Dust must stay out of a linear axis whose top has a 37 mm wide opening, 1,090 mm long. Design the strip that closes it; 300 a year. Heights are from the bed, x from one end. It lies at z 62 in a seat 50.6 wide, held down by magnet tapes at y ±21.3. Two carriages travel under and over it, their middles at x 90 and 1,000 when open. Each lifts it: within 28 mm of a carriage's middle it must pass above z 68 and below z 70.5, and it must be back on its seat 61 mm from the middle. Guides in the carriage, shaped to your wave, carry it from below; at each end a shoe, 57.5 to 59 mm from the middle and 0.1 mm above the flat strip, presses it down to the tapes. These waves travel with the carriages, 350 mm each way, for the life of the axis. At each end a bar clamps it with two M3 screws, at x 5.5 and 1,084.5, y ±15. Its length must be adjustable at assembly.

Every pass bends the strip and lets it go, so fatigue sets the thickness. I take full-hard 301, which is springy and magnetic enough for the tapes, 0.15 mm thick and 50 wide.

Each wave lifts it 7 mm, to z 69. It stays flat for 21.8 mm either side of the carriage's middle, then falls through two arcs of 55 mm radius joined by a short 19° slope, and lands at 60.5 mm. The stress is 194,000 × 0.15 / (2 × 55) = 265 MPa.

The four falls take 3.3 mm more strip than they span, so the flat blank is 1,092.3 mm long, not the 1,089 it spans as drawn, and its holes and slots are 1,082.3 mm apart. The blank is cut flat by laser, and its edges are rounded and polished because fatigue cracks start there. The waves are elastic; nothing is formed. One end has two round 3.4 mm holes. The other has slots 6 mm long, so the strip can be drawn to length before clamping.

CAD program (CadQuery, mm):

```python
"""Cover strip. Of full-hard strip, which is magnetic. Flat when free; drawn with the waves that the carriages give it"""

import math
import cadquery as cq

CLEAR = {2.5: 2.9, 3: 3.4, 4: 4.5, 5: 5.5}
OPEN_X = 90  # from each end of the base to the middle of its carriage
BASE_L = 1090
MIDDLE_X = BASE_L / 2
CARRIAGE_X = (OPEN_X, BASE_L - OPEN_X)
STRIP_Z = 62
STRIP_W = 50
STRIP_T = 0.15  # the waves bend it to 265 MPa, and take 4 N at each toe
LIFT, WAVE_R, WAVE_ANGLE, WAVE_TOE = 7, 55, 19, 60.5
CLAMP_X = 5.5
CLAMP_W = 10
CLAMP_PITCH = 30
STRIP_SLOT_L = 6  # slots under the far clamp let the strip's length be set
STRIP_INSET = CLAMP_X - CLAMP_W / 2
WAVE_SLOPE = (LIFT - 2 * WAVE_R * (1 - math.cos(math.radians(WAVE_ANGLE)))) / math.sin(math.radians(WAVE_ANGLE))
WAVE_CREST = WAVE_TOE - 2 * WAVE_R * math.sin(math.radians(WAVE_ANGLE)) - WAVE_SLOPE * math.cos(math.radians(WAVE_ANGLE))
CLAMP_HOLES = [(x, s * CLAMP_PITCH / 2) for x in (CLAMP_X, BASE_L - CLAMP_X) for s in (-1, 1)]
SIDES = (-1, 1)


def wave_points():
    """The strip's underside from the crest to the toe: (distance from the carriage's middle, height) where arcs and slope meet."""
    a = math.radians(WAVE_ANGLE)
    run, fall = WAVE_R * math.sin(a), WAVE_R * (1 - math.cos(a))
    return [(WAVE_CREST, STRIP_Z + LIFT), (WAVE_CREST + run, STRIP_Z + LIFT - fall), (WAVE_TOE - run, STRIP_Z + fall), (WAVE_TOE, STRIP_Z)]


def side_points(up):
    """One side of the strip, up above its underside, from end to end; lines and arcs take turns between the points."""
    a = math.radians(WAVE_ANGLE)
    points = [(STRIP_INSET, STRIP_Z + up)]
    for middle in CARRIAGE_X:
        for s in SIDES:
            half = [(middle + s * (u + up * math.sin(t)), z + up * math.cos(t)) for (u, z), t in zip(wave_points(), (0, a, a, 0))]
            points += half[::-1] if s < 0 else half
    return points + [(BASE_L - STRIP_INSET, STRIP_Z + up)]


def trace(profile, points):
    """Carry the profile on from the first of the points to the last."""
    profile = profile.lineTo(*points[1])
    for arc_end, line_end in zip(points[2::2], points[3::2]):
        profile = profile.tangentArcPoint(arc_end, relative=False).lineTo(*line_end)
    return profile


under = side_points(0)
top = side_points(STRIP_T)[::-1]
profile = trace(cq.Workplane("XZ").moveTo(*under[0]), under)
profile = trace(profile.lineTo(*top[0]), top).close()
strip = profile.extrude(STRIP_W / 2, both=True)

holes = (
    cq.Workplane("XY", origin=(0, 0, STRIP_Z))
    .pushPoints([(x, y) for x, y in CLAMP_HOLES if x < MIDDLE_X])
    .circle(CLEAR[3] / 2)
    .extrude(STRIP_T)
)
slots = (
    cq.Workplane("XY", origin=(0, 0, STRIP_Z))
    .pushPoints([(x, y) for x, y in CLAMP_HOLES if x > MIDDLE_X])
    .slot2D(STRIP_SLOT_L, CLEAR[3])
    .extrude(STRIP_T)
)

result = strip.cut(holes).cut(slots)
```
